- Carries a satellite antenna on top of a thin mast on an agricultural drone.
- The mast is a 6 mm carbon rod with a 0.5 mm chamfer, upright, entering from below on the seat's axis.
- The antenna is a flat-bottomed puck, 80 mm across, 18 mm high and 50 g, centred on the same axis. It is held by foam tape.
- Its 3.3 mm lead leaves the underside 24 mm from the axis and turns down to the mast.
- Loads are vibration, gusts and the odd knock in handling. Weight up here makes the mast sway.
- Outdoors, in spray drift.
- Needed: 600 a year.

Everything here is round about one axis, so I turn the seat from 6061 bar and anodise it against the spray.

The top is a 40 mm disc, which gives the tape about 1,250 mm². Its edge lies 20 mm out, and the lead's near side at 22.3 mm, so the lead drops past without a notch.

Below, a 10 mm stem takes the mast in a 6.1 mm bore, 12 mm deep. That is two rod diameters of glued length, with 0.05 mm all round for the adhesive. The bore is blind and leaves 3 mm under the antenna, so the rod finds its own depth and the tape gets an unbroken face.

Between stem and disc the underside is a cone. It supports the 3 mm rim and leaves out metal that a plain cylinder would carry. The seat weighs about 21 g.

The model, in OpenSCAD:

```openscad
// Antenna seat.

$fn = 96;

seat_h = 15;
mast_bore = 6.1;
seat_socket = 12;
seat_outside = [[5, 0], [5, 5], [20, seat_h - 3], [20, seat_h]];
eps = 0.01;

difference() {
    rotate_extrude()
        polygon(concat([[0, 0]], seat_outside, [[0, seat_h]]));
    translate([0, 0, -eps])
        cylinder(d = mast_bore, h = seat_socket + eps);
}
```
